The parking brake of a hand-pushed server lifter is worked by foot from behind. This is the pedal. It turns a cross shaft through two hubs.

- The shaft's axis is 184 mm above the floor and turns 25° up and down from level.
- The hubs are 30 mm in diameter. Each starts 176 mm from the machine's middle plane and runs 77 mm outward.
- The machine's rear face is 55 mm behind the axis. A shoe must be able to press the pedal down or lift it, anywhere between the hubs.
- Nothing may stand out more than 130 mm behind the axis.
- Someone will stand on it: 1,000 N anywhere, without permanent bending.
- It must be easy to see. 300 a year.

A shoe needs a bar from hub to hub, and two hubs need two legs, so the pedal is one U-shaped rod. The crossbar's centre is 108 mm behind the axis. That leaves a 45 mm gap to the rear face for a toe, and the bar ends 116 mm out.

The rod is 16 mm S355. If 1,000 N lands at one corner and a single leg takes it all, the moment at the hub is 1,000 × 93 = 93 N m, or 231 MPa on 402 mm³. A 12 mm rod would see about 550 MPa and bend.

The legs are 384 mm apart, so each meets its hub 16 mm from the inner end, with room for a weld all round. Both corners have a 35 mm centre-line radius, just over two diameters, which a CNC bender makes without marking the rod. The legs' straight ends give its clamp a hold. After welding to the hubs, the loop is painted red.

The part in FreeCAD (millimetres):

```python
"""Brake loop."""

import math

import FreeCAD as App
import Part
from FreeCAD import Vector

REAR_CASTOR_X = 435
LOOP_D, LOOP_Y, LOOP_X, LOOP_R = 16, 192, 543, 35
HUB_D = 30

reach = LOOP_X - REAR_CASTOR_X

bend_x = reach - LOOP_R
bend_y = LOOP_Y - LOOP_R
mid = LOOP_R * math.sqrt(0.5)

start = Vector(HUB_D / 2, -LOOP_Y, 0)
p1 = Vector(bend_x, -LOOP_Y, 0)
p2 = Vector(reach, -bend_y, 0)
p3 = Vector(reach, bend_y, 0)
p4 = Vector(bend_x, LOOP_Y, 0)
end = Vector(HUB_D / 2, LOOP_Y, 0)

path = Part.Wire([
    Part.LineSegment(start, p1).toShape(),
    Part.Arc(p1, Vector(bend_x + mid, -bend_y - mid, 0), p2).toShape(),
    Part.LineSegment(p2, p3).toShape(),
    Part.Arc(p3, Vector(bend_x + mid, bend_y + mid, 0), p4).toShape(),
    Part.LineSegment(p4, end).toShape(),
])

profile = Part.Wire(Part.makeCircle(LOOP_D / 2, start, Vector(1, 0, 0)))
bar = path.makePipeShell([profile], True, False)

result = bar
Part.show(result)
```
